This pinion sits on the top end of an upright 2 mm steel shaft and turns a toy's crank through a 36-tooth face gear, module 0.6, at a quarter of its own 333 rpm. Take the shaft's end as zero height. The shaft leaves its bearing at −3.3 mm and is knurled from −2.8 to −0.4 mm, and a clutch disc passes overhead at +2.8 mm. The face gear's axis is level, at +9.1 mm; its teeth lie between radii of 10.15 and 11.7 mm, and the floor between them is 3.6 mm from the shaft's axis. A clutch limits the crank to about 20 mN·m. Assembly pushes the pinion on from above, by hand press and without a gauge. 100,000 are needed each year.

A quarter of the speed against 36 teeth means 9 teeth. At a pressure angle of 20° so few would be badly undercut. At 25° the limit is 2 / sin² 25° = 11.2 teeth, and a profile shift of (11.2 − 9) / 11.2 = 0.2 removes the undercut, so I use 0.25.

The load is light: 20 / 4 = 5 mN·m, or 1.9 N at the 2.7 mm pitch radius. Moulded acetal carries that and runs quietly with little grease.

The bore is 1.94 mm, a press fit on the shaft's knurl, and leaves 1.1 mm of wall under the teeth. It is blind: after 3 mm the shaft meets a 1 mm floor, and this sets the height without a gauge. The teeth run the full 4 mm length. The face gear needs less than half of that, but the press fit needs the rest. The pinion ends 1.8 mm below the clutch disc.

The part in OpenSCAD (millimetres):

```openscad
// Crown pinion. Its bore opens downward at z = 0, which is 3 mm below the shaft's end.

$fn = 96;
eps = 0.01;

LEAD_IN = 0.3;
PRESS_BORE = 1.94;
BLIND_END = 1;
m = 0.6;
teeth = 9;
shift = 0.25;
pressure = 25;
BACKLASH = 0.18;  // in modules, off each wheel
PINION_L = 4;
FLANK_STEPS = 12;

pitch_r = m * teeth / 2;
base_r = pitch_r * cos(pressure);
tip = pitch_r + m * (1 + shift / 3);
root = pitch_r - m * (1.25 - shift);
start = max(base_r, root);

// Half the angle, in degrees, that a tooth takes at the pitch circle.
pitch_half = (90 + (2 * shift * tan(pressure) - BACKLASH) * 180 / PI) / teeth;

function polar(r, degrees) = r * [cos(degrees), sin(degrees)];

function rolled(r) = let (a = acos(min(base_r / r, 1))) tan(a) * 180 / PI - a;

// Half the angle, in degrees, that an involute tooth takes at a radius.
function half_tooth(radius) = pitch_half + rolled(pitch_r) - rolled(radius);

// Points on the arc from a through b to c, less than half a turn.
function three_point_arc(a, b, c) =
    let (
        u = b - a,
        v = c - a,
        centre = a + [v.y * (u * u) - u.y * (v * v), u.x * (v * v) - v.x * (u * u)] / (2 * cross(u, v)),
        p = a - centre,
        q = c - centre,
        from = atan2(p.y, p.x),
        sweep = atan2(cross(p, q), p * q)
    )
    [for (i = [0 : FLANK_STEPS]) centre + polar(norm(p), from + sweep * i / FLANK_STEPS)];

// A pin hole from its mouth at z = 0, with a lead-in, to the given depth.
module bore(depth, d) {
    r = d / 2;
    rotate_extrude()
        polygon([
            [0, -eps], [r + LEAD_IN, -eps], [r + LEAD_IN, 0],
            [r, LEAD_IN], [r, depth], [0, depth]
        ]);
}

// A ring of teeth, one of them on +x; each flank is an arc through the foot, middle and tip of the involute.
module spur_outline() {
    radii = [start, (start + tip) / 2, tip];
    half = [for (radius = radii) half_tooth(radius)];
    foot = half[0];
    up = three_point_arc(
        polar(radii[0], -half[0]), polar(radii[1], -half[1]), polar(radii[2], -half[2]));
    down = three_point_arc(
        polar(radii[2], half[2]), polar(radii[1], half[1]), polar(radii[0], half[0]));
    gap = root < start - 0.05 ? [polar(root, foot), polar(root, 360 / teeth - foot)] : [];
    tooth = concat(up, down, gap);

    polygon([
        for (k = [0 : teeth - 1], p = tooth)
            let (a = 360 * k / teeth)
            [p.x * cos(a) - p.y * sin(a), p.x * sin(a) + p.y * cos(a)]
    ]);
}

difference() {
    linear_extrude(PINION_L) spur_outline();
    bore(PINION_L - BLIND_END, PRESS_BORE);
}
```
